Please design the top of a cargo drone's fixed centre wing; 30 a year.

Datum is the leading edge on the centre line, x outboard, y aft. The section is constant: chord 330 mm, NACA four-digit, 50 mm thick, 2% camber at 40%, trailing edge 2.2 mm thick. Removable outer panels begin at x = ±576. A matching lower surface is bonded on at nose and trailing edge. Ribs at x = ±70, ±124, ±507 and ±560 are bonded underneath, and so is rigid foam: from x = ±133 to ±504 behind y = 140, and from ±222 to ±465 ahead of y = 100.

Tools must reach wing bolts in 11 mm counterbores at (±124, 33.5) and (±124, 170.4), and a lock screw in a 10 mm one at (±560, 239), all measured at this surface; their axes lean 4° forward, as the wing sits at 4°. A row of leads 52 mm wide enters the nose at x = ±178. A 4 mm hose, a 2.5 mm lead and a 6 mm hose pass down at (-25, 302), (-19, 302) and (38, 309).

Air load averages 2 kPa. It flies in rain. The fuselage cover shelters the wing out to about x = ±230 at the leading edge and ±100 at the trailing edge.

The surface needs an accurate curve more than strength, because ribs and foam support it. I form it from 1 mm polycarbonate sheet over one tool, which suits 30 a year, and rout the edges and openings afterwards. It weighs about 0.345 x 1.149 m x 1 mm x 1.2 g/cm3 = 0.48 kg.

The skin stops at the chord line at the nose, so it lifts off the tool without an undercut, and meets the lower one there with a 0.16 mm bond line. It is 1,149 mm long, which keeps it clear of both outer panels.

The openings follow what passes through: 14 x 16 mm over each wing bolt, 11 x 11 mm over each lock screw, and 20 x 14 and 18 x 12 mm for the hoses and the lead. For the leads, a notch 56 mm wide runs 16 mm back from the leading edge. All corners have a 2 mm radius, so no cut ends in a sharp notch.

The fuselage cover keeps rain off all openings but the two over the lock screws. Those lie at x = ±560, far outside it, and left open they would let rain down the counterbores to the screws and their threads. I close each with a 25 mm square patch of weatherproof tape once its screw is in, before the drone flies. The patch laps the skin by 7 mm all round and ends 2 mm short of the skin's outboard edge. It is peeled off to reach the screw, and a new one goes on each time an outer panel is refitted.

CAD program (build123d, mm):

```python
"""Centre upper skin."""

import functools
import math
from build123d import *

EDGE_GLUE = 0.16
SPAN = 5000
SEAM_X = 575
CHORD, TIP_CHORD, ROOT_THICK, TIP_THICK = 330, 165, 50, 22
CAMBER, CAMBER_AT, EDGE = 0.02, 0.4, 1.1  # the section, and half the trailing edge
PANEL = SPAN / 2 - SEAM_X
SKIN = 1
STAY_Y = 240
ROOT_RIB_X = 124
WING_BOLTS_Y = (35, 172)
ENTRY_X, ENTRY_W, ENTRY_DEPTH = 178, 56, 16  # cable notch in the leading edge
BOOM_X = 560
VENT_X = -25
FILLER_X = 38
VENT_DROP_Y = 302
FILLER_DROP_Y = 309
LEFT = (1, 0, 0)


def foil(chord, thick, camber, side, inset=0.0, lead=0.0):
    """Points (y, z) along the upper (side 1) or lower (-1) face of an aerofoil, inset from its outside."""
    def point(u):
        bow = (2 * CAMBER_AT * u - u * u) / CAMBER_AT ** 2 if u < CAMBER_AT else (1 - u) * (1 + u - 2 * CAMBER_AT) / (1 - CAMBER_AT) ** 2
        half = 5 * (0.2969 * math.sqrt(u) - 0.126 * u - 0.3516 * u ** 2 + 0.2843 * u ** 3 - 0.1036 * u ** 4)  # NACA four-digit section
        return Vector(lead + u * chord, camber * chord * bow + side * (thick * half + EDGE * u))

    points = [(lead + inset, 0)]
    for k in range(1, 16):
        u = 1 - math.cos(k * math.pi / 32)
        along = (point(u + 1e-5) - point(u - 1e-5)).normalized()
        points.append((point(u).X + side * inset * along.Y, point(u).Y - side * inset * along.X))
    return [*points, (lead + chord, side * (EDGE - inset))]


def curve(points, x=0.0):
    return Edge.make_spline([(x, y, z) for y, z in points], parameters=list(range(len(points))))


def closed(*edges):
    """The face within edges, each joined to the next by a line where they do not meet."""
    links = [Edge.make_line(a @ 1, b @ 0) for a, b in zip(edges, (*edges[1:], edges[0])) if ((a @ 1) - (b @ 0)).length > 1e-6]
    return Face(Wire([*edges, *links]))


def taper(ends, station):
    return ends[0] + (ends[1] - ends[0]) * station / PANEL


def wing_foil(station):
    """The wing's faces at a station along the outer panel; the centre wing is station 0 all along."""
    chord = taper((CHORD, TIP_CHORD), station)
    return functools.partial(foil, chord, taper((ROOT_THICK, TIP_THICK), station), CAMBER, lead=CHORD - chord)


def skin_section(faces, side, x=0.0):
    """Upper and lower skin are bonded to each other at the nose and along the trailing edge."""
    outside, inside = ([(inset + faces(side)[0][0], side * EDGE_GLUE / 2), *faces(side, inset)[1:]] for inset in (0, SKIN))
    return closed(curve(outside, x), curve(inside[::-1], x))


def cut(*tools):
    """Takes each solid away from the piece being built."""
    for tool in tools:
        add(tool, mode=Mode.SUBTRACT)


CENTRE_HALF = SEAM_X - 0.5
ENTRY_WINDOWS = [(side * ENTRY_X, 0, ENTRY_W, 2 * ENTRY_DEPTH) for side in (1, -1)]
HOSE_WINDOWS = [(VENT_X, VENT_DROP_Y + 1, 20, 14), (FILLER_X, FILLER_DROP_Y, 18, 12)]
UPPER_WINDOWS = [*ENTRY_WINDOWS, *HOSE_WINDOWS, *[(side * ROOT_RIB_X, y - 1, 14, 16) for side in (1, -1) for y in WING_BOLTS_Y],
                 *[(side * BOOM_X, STAY_Y - 1, 11, 11) for side in (1, -1)]]  # these two are taped over once the lock screws are in
WINDOW_R = 2


def routed(windows):
    with BuildPart() as cutters:
        with BuildSketch():
            for x, y, long, wide in windows:
                with Locations((x, y)):
                    RectangleRounded(long, wide, WINDOW_R)
        extrude(amount=ROOT_THICK, both=True)
    return cutters.part


side = 1
windows = UPPER_WINDOWS

with BuildPart() as skin:
    extrude(skin_section(wing_foil(0), side, -CENTRE_HALF), amount=2 * CENTRE_HALF, dir=LEFT)
    cut(routed(windows))

result = skin.part
```
